- Tells the fitter an air cylinder's type, size and pressure limit for as long as it is in service.
- Datum: the barrel's axis and one end of the barrel.
- Surface: the top of an anodised aluminium barrel, a 46 mm cylinder lying in a trough between two ribs. The trough is clear for 11 mm on each side of the middle and runs the barrel's full 151 mm.
- Neighbouring cylinders or plates may touch the barrel's outer faces, 27 mm above the axis; the part must stay below them.
- No load. Wiped with oily rags, splashed now and then, -10 to +70 °C.
- 8,000 a year.

A riveted plate would need holes in a pressure wall, so I choose self-adhesive film. PET stands oil, wiping and the temperature range.

The film is 0.1 mm thick and bends round the 46 mm cylinder by itself. Its top is then 23.1 mm above the axis, almost 4 mm below the outer faces, so nothing that lies against the barrel rubs it.

It is 15 mm wide and 50 mm long. In the 22 mm trough that leaves 3.5 mm on each side for placing by hand, and the edges stay off the ribs, where they would lift. The corners are rounded to 1.5 mm, because sharp ones peel first under a rag.

Labels are cut on a steel-rule die, which is cheap and handles rounded corners. The die cuts them 15.3 mm wide, because the 15 mm is measured straight across the curve. The print is still to be laid out.

The model, in CadQuery:

```python
"""Label. z is the barrel's axis and +y is up; z = 0 is the label's own end, which lies 3 mm in from the barrel's end."""

import cadquery as cq

WIDTH = 54
TOP = WIDTH / 2
TUBE = 46
LABEL = (15, 50)
LABEL_FILM = 0.1
LABEL_CORNER = 1.5

film = (
    cq.Workplane("XY")
    .circle(TUBE / 2 + LABEL_FILM)
    .circle(TUBE / 2)
    .extrude(LABEL[1])
)

label = (
    cq.Workplane("XZ")
    .center(0, LABEL[1] / 2)
    .rect(*LABEL)
    .extrude(-TOP)
    .edges("|Y")
    .fillet(LABEL_CORNER)
    .intersect(film)
)

result = label
```
